This part closes a quadcopter's front right arm from below and shares its load. Datum: under the aircraft's middle, 6 mm below the soles of its feet, x aft, y right, z up.

The seam with the arm's upper half follows x = −177 − 0.64(y − 191.5), z = 87 + 0.62(y − 52) from y = 45, and levels at z = 179.5. There the upper half is 28 mm wide along x at y = 70, and 22 near the motor.
- Up to y = 70 the arm sits inside the body's 1.3 mm skin. Body bosses, 7.2 mm at most, rise through it at y = 51 and 64.
- The upper half's posts, 4.6 mm, reach 1 mm past the seam at y = 80 and 169.5, for 2.2 mm tapping screws. The seam is glued as well.
- A lamp plug, 27.2 mm over its ribs, closes the motor pod (axis x = −177, y = 191.5) from below at z = 161.
- Wires up to 3 mm pass on both sides of the screws.

Thrust 11 N, 144 mm beyond the body. Rain. 3,000 a year.

Eleven newtons at 144 mm make 1.6 N m, which a closed tube carries with little weight. This half is therefore a rounded trough that completes the tube, injection moulded in PA6-GF30, stiff and light.

The section tapers toward the motor, from 12 to 8 mm deep. Its wall thins from about 2.5 mm where the arm leaves the body to 1.3 mm at the tip, as the bending does. Inside the body the outside steps in by 1.46 mm, the skin plus a small gap. That leaves a wall of only about 1.1 mm, whose strength is to be tested. Holes of 7.5 mm let the body's bosses through.

At each cover screw a boss takes the upper half's post in a recess of 4.7 mm, 1 mm deep, so the halves are located before they are screwed. The heads sit in wells, below the surface. Past the bosses there is room for the wires.

The outer end is a round pod, open below for the lamp. Where the cable way enters the pod, its floor lies up to 2 mm below the lamp plug's edge. An open mouth would leave rain a slot about 10 mm long, and from there the arm slopes down into the body. A wall 1.3 mm thick therefore carries the plug's hole on across that mouth, from the floor up to z = 164, level with the plug's top. The wires are laid over it, where 6 mm of height is left in the lane of the 3 mm ones. Five shallow ribs run along the underside.

The model, in CadQuery:

```python
"""Front right arm cover."""

import math
import cadquery as cq

SKIN_T, WAIST_Z, WAIST_Y, ARM_RISE = 1.3, 87, 52, 0.62
MOTOR = (-177, 191.5, 183)
ARM_SWEEP = -0.64  # x for each mm of y
ARM_HALF = (14, 11)  # along x, at root and tip
ARM_HIGH, ARM_SEAM, SCREW_SEAT, PILOT = (12, 8), 70, 1.4, 1
ARM_ROOT = 45
SLEEVE_Y = 57
ROOT_SCREWS, HALF_SCREWS, ARM_RIBS = (51, 64), (80, 22), (-5.2, -2.6, 0, 2.6, 5.2)  # y; y, and distance from the motor; across the arm
POD_R, POD_H, POD_SEAM = 17, 22, 3.5
X, Y, Z = cq.Vector(1, 0, 0), cq.Vector(0, 1, 0), cq.Vector(0, 0, 1)


def rod(d, start, way, length, draft=0):
    """A cylinder, or with draft a cone that narrows along its way."""
    if draft:
        end_r = d / 2 - length * math.tan(math.radians(draft))
        return cq.Solid.makeCone(d / 2, end_r, length, start, way)
    return cq.Solid.makeCylinder(d / 2, length, start, way)


def closed_spline(points):
    edge = cq.Edge.makeSpline(points, periodic=True, parameters=list(range(len(points) + 1)))
    return cq.Wire.assembleEdges([edge])


def oval(middle, wide, up, fullness, count=20):
    """A closed section about its middle: an ellipse at a fullness of 2."""
    points = []
    for k in range(count):
        c, s = math.sin(2 * math.pi * k / count), -math.cos(2 * math.pi * k / count)
        reach = (abs(c) ** fullness + abs(s) ** fullness) ** (-1 / fullness)
        points.append(middle + wide * (c * reach) + up * (s * reach))
    return closed_spline(points)


def waist(y):
    """Height of the line between hull and top shell, which rises along the arms."""
    return WAIST_Z + (y - WAIST_Y) * ARM_RISE


def arm_point(y):
    return cq.Vector(MOTOR[0] + (y - MOTOR[1]) * ARM_SWEEP, y, waist(y))


def arm_section(y, inset=0):
    along = (y - ARM_SEAM) / (MOTOR[1] - ARM_SEAM)
    wide, high = (a + (b - a) * along for a, b in (ARM_HALF, ARM_HIGH))
    wide -= inset * math.hypot(1, ARM_SWEEP)
    high -= inset * math.hypot(1, ARM_RISE)
    return oval(arm_point(y), X * wide, Z * high, 2.8)


def arm_bore(grow=0):
    """The cable way; the wall is thickest at the root."""
    y0, y1 = SLEEVE_Y, MOTOR[1] - 6
    wall = lambda y: 2 * SKIN_T - SKIN_T * (y - y0) / (y1 - y0)
    return cq.Solid.makeLoft([arm_section(y, wall(y) - grow) for y in (ARM_ROOT - 1, y1)], True)


def pod():
    x, y, z = MOTOR
    ring = lambda r, at: oval(cq.Vector(x, y, at), X * r, Y * r, 2)
    girth = [(x + POD_R * math.sin(k * math.pi / 10), y - POD_R * math.cos(k * math.pi / 10)) for k in range(20)]
    seam = closed_spline([cq.Vector(a, b, min(waist(b), z - POD_SEAM)) for a, b in girth])
    return cq.Solid.makeLoft([ring(POD_R - 2, z - POD_H), ring(POD_R - 0.8, z - POD_H + 1), seam, ring(POD_R - 0.6, z)], True)


def below_arm_seam():
    """The fuselage's seam runs on along each arm and levels off under the motor."""
    top = MOTOR[2] - POD_SEAM
    knee = WAIST_Y + (top - WAIST_Z) / ARM_RISE
    return (
        cq.Workplane("YZ", origin=(-260, 0, 0))
        .polyline([(0, waist(0)), (knee, top), (280, top), (280, 0), (0, 0)])
        .close()
        .extrude(520)
    )


arm = cq.Solid.makeLoft([arm_section(y) for y in (ARM_SEAM, MOTOR[1] - 3)], True)
sleeve = cq.Solid.makeLoft([arm_section(y, SKIN_T + 0.16) for y in (ARM_ROOT, ARM_SEAM + 2)], True)

# Kept out of the cable way: a wall stays round the pod's room, as high as the lamp plug's top, and shuts out rain.
pod_floor = cq.Vector(MOTOR[0], MOTOR[1], MOTOR[2] - POD_H - 12)
pod_sill = rod(2 * (POD_R + SKIN_T) - 7, pod_floor, Z, 15, 1)
pod_room = rod(2 * POD_R - 7, pod_floor, Z, POD_H + 9.5, 1)

half = (
    cq.Workplane(obj=arm)
    .union(sleeve)
    .union(pod())
    .cut(cq.Workplane(obj=arm_bore()).cut(pod_sill))
    .cut(pod_room)
    .intersect(below_arm_seam())
)

for y in ROOT_SCREWS:
    half = half.cut(rod(7.5, arm_point(y), -Z, 20))

# Pilot bosses
half_screws = (HALF_SCREWS[0], MOTOR[1] - HALF_SCREWS[1])
within = arm_bore(grow=0.6)
for y in half_screws:
    at = arm_point(y)
    half = (
        half.union(cq.Workplane(obj=rod(7.2, at, -Z, 32, -0.6)).intersect(within))
        .cut(rod(4.7, at, -Z, PILOT))
        .cut(rod(2.5, at, -Z, PILOT + SCREW_SEAT))
        .cut(rod(4.6, at - Z * (PILOT + SCREW_SEAT), -Z, 32, -0.6))
    )


def underside(y, aside):
    """The point of the arm's underside at a distance from its middle."""
    top = arm_point(y) + X * aside
    inside = cq.Edge.makeLine(top, top - Z * 30).intersect(arm)
    return cq.Vector(top.x, y, min(v.Z for v in inside.Vertices()))


# Sunk in the arm's underside until about 0.5 mm stands out, between its two screws.
for aside in ARM_RIBS:
    start, end = (underside(y, aside) + Z * 0.4 for y in (half_screws[0] + 8, half_screws[1] - 8))
    half = half.union(rod(1.6, start, end - start, (end - start).Length))

result = half
```
